- Presses a rubber pad on the leads that enter a robot joint, so that their twist stops there.
- Datum: centre of a plastic guide, in the plane of its two boss tops.
- Bosses: at (0, ±5.9), 3.6 mm in diameter, for 1.7 mm thread-forming screws with heads 3 mm wide and 0.5 mm high.
- The leads cross the guide's 14.6 mm disc in several directions, their tops 0.5 mm below the datum.
- The pad is 1 mm thick, is bonded under this part and has to cover the leads as far as the disc's rim. It is squeezed by half.
- Room above the datum in the tightest joint: 1.7 mm, over a circle of 19 mm.
- Removed whenever a joint is unplugged.
- Needed: 1,200 a year, for dry indoor use.

Height decides this one. Of the 1.7 mm above the bosses the screw heads take 0.5 mm, which leaves 1.2 mm for a plate that must stay flat over an 11.8 mm span while it squeezes rubber.

Stainless sheet of 0.8 mm does it and leaves 0.4 mm of air. Printed nylon is about 110 times less stiff, so it would need the cube root of that, 4.8 times the thickness, or nearly 4 mm.

The outline is a slot shape, 14.6 mm wide to match the guide's disc and 16 mm long, so that 1.15 mm of metal remains outside each screw hole. It backs the pad right out to the rim. The holes are 1.9 mm for the 1.7 mm screws.

With no bends and no threads it is simply laser cut, and stainless needs no coating afterwards.

The model, in FreeCAD:

```python
"""Guide lid."""

import math
import FreeCAD as App
import Part
from FreeCAD import Vector

GUIDE_D = 14.6
GUIDE_BOSS = (3.6, 5.9)
GUIDE_LID = (16, 0.8)
GUIDE_SCREW = (1.7, 3.5, 1.35)


def sin(degrees):
    return math.sin(math.radians(degrees))


def cos(degrees):
    return math.cos(math.radians(degrees))


def circle_of(diameter, count, start=0.0):
    """Points on a bolt circle."""
    return [Vector(diameter / 2 * cos(start + 360 * k / count), diameter / 2 * sin(start + 360 * k / count), 0) for k in range(count)]


def guide_screws():
    return circle_of(2 * GUIDE_BOSS[1], 2, 90)


def guide_lid_plan():
    r = GUIDE_D / 2
    end = GUIDE_LID[0] / 2
    y = end - r
    return Part.Face(Part.Wire([
        Part.LineSegment(Vector(r, -y, 0), Vector(r, y, 0)).toShape(),
        Part.Arc(Vector(r, y, 0), Vector(0, end, 0), Vector(-r, y, 0)).toShape(),
        Part.LineSegment(Vector(-r, y, 0), Vector(-r, -y, 0)).toShape(),
        Part.Arc(Vector(-r, -y, 0), Vector(0, -end, 0), Vector(r, -y, 0)).toShape(),
    ]))


lid = guide_lid_plan().extrude(Vector(0, 0, GUIDE_LID[1]))
for p in guide_screws():
    lid = lid.cut(Part.makeCylinder(GUIDE_SCREW[0] / 2 + 0.1, GUIDE_LID[1] + 2, p - Vector(0, 0, 1)))

result = lid
Part.show(result)
```
